A robot's cast upper arm has a flat deck on its side with two openings for assembly, and this part closes them against splashes and finishes the arm's domed flank, where staff may brush against it. With x along the deck from the centre of the first joint, the deck is a round-ended shape 77 mm wide about centres at x = 0 and 111; the openings are round-ended slots 44 wide, with their end radii centred at x = 0 and 14, and at 97 and 111; and M2.5 threads lie at x = 0 and 111, 28 to each side of the middle line, each under a recess 5.4 across and 1.6 deep. It carries no load but knocks and wiping, comes off for service, and is needed 1,000 times a year.

The shape is a shallow crowned shell without load, which suits injection moulding in PC-ABS. It rises 8 mm from the deck and has walls of about 2.2. The dome would meet the deck at a slant and end in a feather edge, so the lowest 1.2 mm stands upright. That makes the foot about 72 wide and leaves a small, even step on the deck.

Four bosses hang from the roof onto the deck. Each ends in a pilot of nearly 5 mm, 1.5 long, that drops into its recess with 0.5 to 0.6 of play, enough for the scatter of the moulding's shrinkage over 111 mm. The screw heads sit deep in the bosses, 1.5 above the deck on floors that are 3 thick with the pilot, so nothing stands proud and the screws press plastic straight onto metal. Bosses and holes are tapered so that they leave the mould.

The part in FreeCAD (millimetres):

```python
"""Upper arm cover."""

import FreeCAD as App
import Part
from FreeCAD import Vector

LARGE_OUTSIDE = 96
COVER_WALL = 2.2
COVER_LIP = 1.2
UPPER_ARM_CROSS = 111
UPPER_ARM_DOME = 20
SIDE_COVER_H = 8
UPPER_ARM_WINDOW = 44
EAR_W = 8
COVER_PILOT = (5, 1.5)
COVER_FLOOR = 1.5


def dome(across, span, high, fullness, wall):
    """A crowned lid on Z = 0 over two circles that lie span apart."""
    radius, high = across / 2 - wall, high - wall
    crown = Part.BezierCurve()
    crown.setPoles([Vector(0, radius, 0), Vector(0, radius - 0.05 * high, high), Vector(0, 0, high)])
    crown.setWeight(2, fullness)
    half = Part.Face(Part.Wire([crown.toShape(),
                                Part.makeLine(Vector(0, 0, high), Vector(0, 0, 0)),
                                Part.makeLine(Vector(0, 0, 0), Vector(0, radius, 0))]))
    end = half.revolve(Vector(0, 0, 0), Vector(0, 0, 1), 180)
    flank = half.extrude(Vector(span, 0, 0))
    middle = Vector(span / 2, 0, 0)
    return end.fuse([flank, end.rotated(middle, Vector(0, 0, 1), 180), flank.rotated(middle, Vector(0, 0, 1), 180)])


def above(solid, z):
    """The part of the solid that lies over a height."""
    return solid.common(Part.makeBox(400, 200, 100, Vector(-100, -100, z)))


def square_lip(solid, length):
    """The solid down to a plane and straight on from there, so that a slanting wall doesn't end in a feather edge."""
    solid = above(solid, length)
    section = min(solid.Faces, key=lambda f: f.CenterOfMass.z)
    return solid.fuse(section.extrude(Vector(0, 0, -length)))


def skin(wall):
    """The top of the arm's dome, with the lid's rim on Z = 0."""
    whole = dome(LARGE_OUTSIDE, UPPER_ARM_CROSS, UPPER_ARM_DOME, 0.75, wall)
    whole = whole.translated(Vector(0, 0, SIDE_COVER_H - UPPER_ARM_DOME))
    return above(whole, 0) if wall else square_lip(whole, COVER_LIP)


screws = [(x, way * (UPPER_ARM_WINDOW / 2 + 6)) for x in (0, UPPER_ARM_CROSS) for way in (1, -1)]

# drafted bosses that hang from the roof, the pilots under them, and their counterbored holes
d, length = COVER_PILOT
bosses, pilots, holes = [], [], []
for x, y in screws:
    bosses.append(Part.makeCone((EAR_W - 0.4) / 2, (EAR_W + 0.8) / 2, 30, Vector(x, y, 0)))
    pilots.append(Part.makeCone((d - 0.2) / 2, (d - 0.1) / 2, length, Vector(x, y, -length)))
    holes.append(Part.makeCone(2.9 / 2, 3 / 2, length + COVER_FLOOR, Vector(x, y, -length)))
    holes.append(Part.makeCone(5.2 / 2, 6.3 / 2, 30, Vector(x, y, COVER_FLOOR)))

piece = skin(0).cut(skin(COVER_WALL).cut(bosses))
piece = piece.fuse(pilots)
piece = piece.cut(holes)

result = piece
Part.show(result)
```
